The user sets the level of a signal finder with this part, often in gloves, and should see at a glance where it stands. It goes on a bought potentiometer: 6 mm split shaft, 18 splines with a 5.4 mm root, 300 degrees of turn, up to 20 mN m.

Take the face film as datum. The shaft ends 6.1 mm above it, and the splines start below it. A display window begins 15 mm from the shaft's axis and the panel's edge is 11 mm away; stay inside both, and below 12 mm in height. A thumb may press down with 100 N, which the potentiometer shouldn't have to bear alone. Assembly is a straight push, with no screw or glue. Volume: 300,000 a year.

At 14.5 mm across, 20 mN m takes only 1.4 N from each of two fingers, and there is still room for a glove beside the window. The knob is 7 mm high and moulded in ABS.

A solid plug would sink at the top, so I core it out: a 1.2 mm skirt, a 1.5 mm top and an 8.4 mm hub. The hub's bore copies the splines with 0.1 mm of play on diameter, and they carry the torque. Three of its teeth reach in to 5.2 mm and are crushed on the 5.4 mm root, which holds the knob on. A cone at the mouth leads the shaft in.

The bore is 5.5 mm deep and bottoms on the shaft's end, so the skirt hangs 0.6 mm above the film. If a hard push moves the shaft that far, the skirt lands there and the face takes the rest.

A 1.4 mm wide groove in the top, deeper from 3 mm radius outward, shows the setting. The skirt has 2 degrees of draft.

The model, in FreeCAD:

```python
"""Knob. It stands on z = 0, which is 0.6 mm above the face film; the shaft's axis is z, and y points to the window."""

import FreeCAD as App
import Part
from FreeCAD import Vector
from math import cos, radians, sin, tan

ROOT_R = 0.4
KNOB_D = 14.5
KNOB_H = 7
KNOB_DRAFT = 2
KNOB_CHAMFER = 0.35
INDEX_ANGLE, INDEX_W, INDEX_STEPS = -110, 1.4, [(1, 0.25), (3, 0.5)]  # the groove: from what radius on it is how deep
KNOB_WALL, KNOB_TOP, HUB_D, SPLINE_PLAY, SPLINE_GRIP = 1.2, 1.5, 8.4, 0.1, 0.2
SHAFT_D = 6
SPLINE_ROOT = 5.4
SPLINES = 18


def spline_section(play=0, grip=0):
    """The 18 teeth of the shaft; or of the knob's bore, three of whose teeth are crush ribs."""
    sizes = [SPLINE_ROOT - grip if k % 12 == 1 else (SPLINE_ROOT if k % 2 else SHAFT_D) + play for k in range(2 * SPLINES)]
    angles = [radians(180 * k / SPLINES) for k in range(2 * SPLINES)]
    points = [Vector(d / 2 * cos(a), d / 2 * sin(a), 0) for d, a in zip(sizes, angles)]
    return Part.Face(Part.makePolygon(points + points[:1]))


hollow, lean = KNOB_H - KNOB_TOP, tan(radians(KNOB_DRAFT))
profile = [
    Vector(0, 0, 0),
    Vector(HUB_D / 2, 0, 0),
    # cored out round the hub
    Vector(HUB_D / 2 + 0.1, 0, hollow),
    Vector(KNOB_D / 2 - KNOB_WALL - lean * hollow, 0, hollow),
    Vector(KNOB_D / 2 - KNOB_WALL, 0, 0),
    Vector(KNOB_D / 2, 0, 0),
    Vector(KNOB_D / 2 - lean * KNOB_H, 0, KNOB_H),
    Vector(0, 0, KNOB_H),
]
knob = Part.Face(Part.makePolygon(profile + profile[:1])).revolve(Vector(0, 0, 0), Vector(0, 0, 1), 360)
knob = knob.makeChamfer(KNOB_CHAMFER, [edge for edge in knob.Edges if abs(edge.CenterOfMass.z - KNOB_H) < 0.001])
knob = knob.makeFillet(ROOT_R, [edge for edge in knob.Edges if abs(edge.CenterOfMass.z - hollow) < 0.001])

knob = knob.cut(spline_section(SPLINE_PLAY, SPLINE_GRIP).extrude(Vector(0, 0, hollow)))
knob = knob.cut(Part.makeCone(SHAFT_D / 2 + 0.2, SPLINE_ROOT / 2 - 0.2, 0.6))

for start, deep in INDEX_STEPS:
    groove = Part.makeBox(KNOB_D / 2, INDEX_W, deep, Vector(start, -INDEX_W / 2, KNOB_H - deep))
    knob = knob.cut(groove.rotated(Vector(0, 0, 0), Vector(0, 0, 1), INDEX_ANGLE))

result = knob.removeSplitter()
Part.show(result)
```
